Lab staff in gloves set temperature and gas on a door-mounted controller by turning this dial. It drives a rotary encoder.

- Encoder shaft: 6 mm in diameter, flatted to 4.5 mm. It stands 9.5 mm above the controller's face; the flat begins 2.2 mm above the face.
- The encoder has 20 detents a turn, at about 15 N·mm, which must be felt clearly.
- A buzzer's sound hole, 6 mm wide, is in the face 17.5 mm from the shaft's axis. It should be hidden from view and from spray, but still heard.
- The nearest key's edge is 39 mm from the axis.
- No play on the shaft, and no screw or glue.
- Wiped with ethanol, room temperature, flame-retardant since electronics lie behind it.
- 1,500 a year, in a colour that needs no paint.

Gloved fingers want a broad rim. At 48 mm in diameter the 15 N·mm detent is 0.6 N at the edge, light but distinct, and the nearest key is still 15 mm away. The rim also covers the sound hole, whose far side is 20.5 mm from the axis. The dial stands 1.5 mm off the face, so the sound escapes below it.

I mould it in black PC-ABS V0. It is a shallow cap, 10 mm high, with top and skirt about 2 mm thick and a separate boss in the middle. A solid disc would sink and cool slowly. The skirt and boss have draft, and the gate is under the rim where nobody sees it.

The D-shaped bore is 6.1 mm wide and 8 mm deep, so the shaft's end sets the 1.5 mm gap. Three small ribs in it are crushed by the shaft and take up all play without a screw. The first 1.2 mm are opened to a full 6.2 mm circle, because the shaft's flat begins only 0.7 mm above the dial's foot.

The model, in build123d:

```python
"""Dial. Its foot is z = 0, 1.5 mm above the controller's face, and its top points to +z."""

from build123d import *

DIAL_D = 48
UP = (Align.CENTER, Align.CENTER, Align.MIN)
CUT = Mode.SUBTRACT


def rounds(*steps, at=(0, 0), mode=Mode.ADD):
    """Cylinders along z: (diameter, from, to)."""
    for d, z0, z1 in steps:
        with Locations((*at, z0)):
            Cylinder(d / 2, z1 - z0, align=UP, mode=mode)


def outline(points):
    """A polygon; a third number rounds that corner."""
    with BuildSketch() as sketch:
        with BuildLine():
            Polyline(*[p[:2] for p in points], close=True)
        make_face()
        for x, y, r in (p for p in points if len(p) == 3):
            fillet(sketch.vertices().sort_by_distance((x, y, 0))[0], r)
    return sketch.sketch


def turned(section):
    with BuildPart() as part:
        with BuildSketch(Plane.XZ):
            add(section)
        revolve(axis=Axis.Z)
    return part.part


with BuildPart() as part:
    r = DIAL_D / 2
    add(turned(outline([(0, 0), (4.8, 0), (5, 8, 1), (r - 2.6, 8, 1), (r - 2, 0), (r, 0), (r - 0.8, 10, 2), (0, 10)])))
    with BuildSketch():  # for a 6 mm shaft with a flat at 4.5
        Circle(3.05)
        with Locations((0, 3.06)):
            Rectangle(6, 3, mode=CUT)
    extrude(amount=8, taper=0.55, mode=CUT)
    with PolarLocations(3.3, 3, 210, 180):  # crush ribs
        rounds((1, 0, 8))
    rounds((6.2, 0, 1.2), mode=CUT)

result = part.part
```
